This is the upper of two crossing blades in hand hedge shears. It needs at least 190 mm of edge and must keep that edge against its mate through rain and sap. Take the blades' pivot as origin, x toward the tip, with the mate's flat face underneath. Bolts with round shoulders, 7.85 mm in diameter and 3.0 mm long, pass through at (0, 0) and at (-63, -11.3), where a lever below drives the tail. A second lever lies in this blade's own layer. When shut, its nose of 10.9 mm radius is centred on (-21.5, 0), and behind the nose it stays above a line from (-25, -10.3) to (-57, 0.8). The cut puts 1.7 kN on the edge 60 mm from the pivot and 1.6 kN on the tail bolt. We need 100,000 a year.

The blade needs a hard edge and some spring, so it is 65Mn spring steel, blanked from 3.5 mm strip, hardened and ground to 3.3 mm. That is 0.3 mm more than the length of the bolts' shoulders, so the heads always bear on the blade and hold it against its mate. The holes are 8 mm, which leaves 0.15 mm of play.

The tail hooks round the lever's nose on a 12 mm radius and clears it by 1.1 mm. The hook is about 21 mm wide there. 1.6 kN x 41.5 mm gives about 280 MPa, and the tight curve adds roughly half again, still well below the yield of hardened spring steel.

The edge is ground at 40 degrees for strength, at the foot of an 11 degree bevel that thins the blade behind it. Grinding removes about 0.36 mm of the blanked rim, so no sheared surface is left at the edge. When free, the blade is bowed 1 mm toward its mate to keep the edges touching; it is drawn pressed flat, as when shut.

CAD program (CadQuery, mm):

```python
"""Plain blade."""

from math import radians, tan
import cadquery as cq

plate_t, face_stock = 3.5, 0.2  # the strip, and what is ground off a blade's inner face
blade_t = plate_t - face_stock
rear_x = -63
rear_y = 11.3
pivot_d = 8
eye_r = 9.3
heel, belly, point = (19.5, -14.4, 6), (140, -14.7, 1000), (236.5, -0.2, 3)  # the cutting edge, as blanked
blade_corners = [(-7, -38.5, 36), (13.5, -17.7, 3), heel, belly, point, (234, 5.7, 3), (188, 19.2, 250)]
tail_corners = [(1.3, -20.5, 12), (-56, -0.8, 10), (rear_x - eye_r, -1.8, eye_r), (rear_x - eye_r, -19.3, eye_r)]
hump_corners, hip = [(-3, 17.6, 18), (-11.7, 7.4, 2)], (-46, -26, 10)
edge_z, edge_angle, bevel_z, bevel_angle = -0.3, 40, 0.8, 11  # a steep edge, ground right through the blanked rim, at the foot of a wide bevel
past = 10  # how far the grinding runs on beyond the point


def rounded(corners):
    points = [c[:2] for c in corners]
    face = cq.Sketch().polygon(points + points[:1])
    for x, y, r in corners:
        face = face.reset().vertices(cq.selectors.NearestToPointSelector((x, y, 0))).fillet(r)
    return face.reset()


def cutting_edge():
    """The edge from the heel, run on past the point."""
    start, middle, end = cq.Vector(*heel[:2]), cq.Vector(*belly[:2]), cq.Vector(*point[:2])
    before, after = (middle - start).normalized(), (end - middle).normalized()
    setback = belly[2] * tan(before.getAngle(after) / 2)
    arc_start, arc_end = middle - before * setback, middle + after * setback
    tip = end + after * past
    return (
        cq.Workplane("XY")
        .moveTo(start.x, start.y)
        .lineTo(arc_start.x, arc_start.y)
        .tangentArcPoint((arc_end.x, arc_end.y), relative=False)
        .lineTo(tip.x, tip.y)
        .wire()
        .val()
    )


def blade_blank():
    return (
        rounded(blade_corners + [*hump_corners, *tail_corners, hip])
        .push([(0, 0), (rear_x, -rear_y)])
        .circle(pivot_d / 2, mode="s")
        .reset()
    )


edge, steep, flat = cutting_edge(), tan(radians(edge_angle)), tan(radians(bevel_angle))
knee, wide = (bevel_z - edge_z) / (steep - flat), (plate_t - bevel_z) / flat
along = edge.tangentAt(0)

bevel = (
    cq.Workplane(cq.Plane(origin=edge.startPoint(), xDir=cq.Vector(0, 0, 1).cross(along), normal=along))
    .polyline([(-1, edge_z - steep), (knee, edge_z + knee * steep), (wide, plate_t), (-1, plate_t)])
    .close()
    .sweep(edge)
)

result = cq.Workplane("XY").placeSketch(blade_blank()).extrude(blade_t).cut(bevel)
```
